We want to see the oil level in a metal tank from outside. The tank's front wall is flat, with two 5 mm holes one above the other, 67 mm apart; the lower should let oil into your part and the upper let air out. The wall's outer face is the datum.

A black frame, 7 mm thick, is screwed down on the wall and holds your part. From behind it has an oblong rebate 15.1 mm wide and 3.05 mm deep, then an oblong opening 10.6 mm wide, narrowing by 1° a side. Both have round ends on centres 70 mm apart, midway over the holes.

An O-ring, 53 mm inside with a 2 mm cord, is laid oblong between your part and the wall, and should be squeezed by 20 to 25%. It sees only the oil's own head. 10,000 a year.

The level has to show through, so this is a clear moulding in copolyester from a polished tool. It is a trough 7 mm wide and 4 mm deep inside, long enough to cover both holes, with a 1.5 mm front.

A flange 14.7 mm wide and 1.5 mm thick lies in the frame's rebate. The rebate's 3.05 mm depth then leaves 1.55 mm for the 2 mm cord, a squeeze of 22%, set by the frame seating on the wall and not by screw torque.

Under the flange a spigot 9.8 mm wide carries the O-ring, stretched by about 2.6%, and keeps it from sliding inwards. It ends 0.15 mm short of the wall so that it cannot hold the flange off its ring. The front stands 5.5 mm from the wall, 1.5 mm behind the frame's face, out of the way of knocks. All sides have 2° of draft.

CAD program (CadQuery, mm):

```python
"""Window pane. A trough whose rim is the spigot for the O-ring, under a flange. The tank's wall is z = 0."""

import cadquery as cq

DRAFT = 2
WINDOW_RUN = 70
PANE_W, PANE_H, PANE_T = 10, 5.5, 1.5
PANE_FLANGE = 14.7
PANE_SPIGOT = 9.8
WINDOW_GLAND = 1.55


def drafted(width, height, z=0):
    """An oblong drawn up (or down) from z with draft."""
    return (
        cq.Workplane("XY", origin=(0, 0, z))
        .slot2D(WINDOW_RUN + width, width)
        .extrude(height, taper=DRAFT)
    )


flange = drafted(PANE_FLANGE, PANE_T, WINDOW_GLAND)
body = drafted(PANE_W, PANE_H - WINDOW_GLAND, WINDOW_GLAND).faces(">Z").edges().fillet(PANE_T + 0.8)
spigot = drafted(PANE_SPIGOT, 0.15 - WINDOW_GLAND, WINDOW_GLAND)
trough = drafted(PANE_W - 2 * PANE_T, PANE_H - PANE_T).faces(">Z").edges().fillet(0.8)

result = flange.union(body).union(spigot).cut(trough)
```
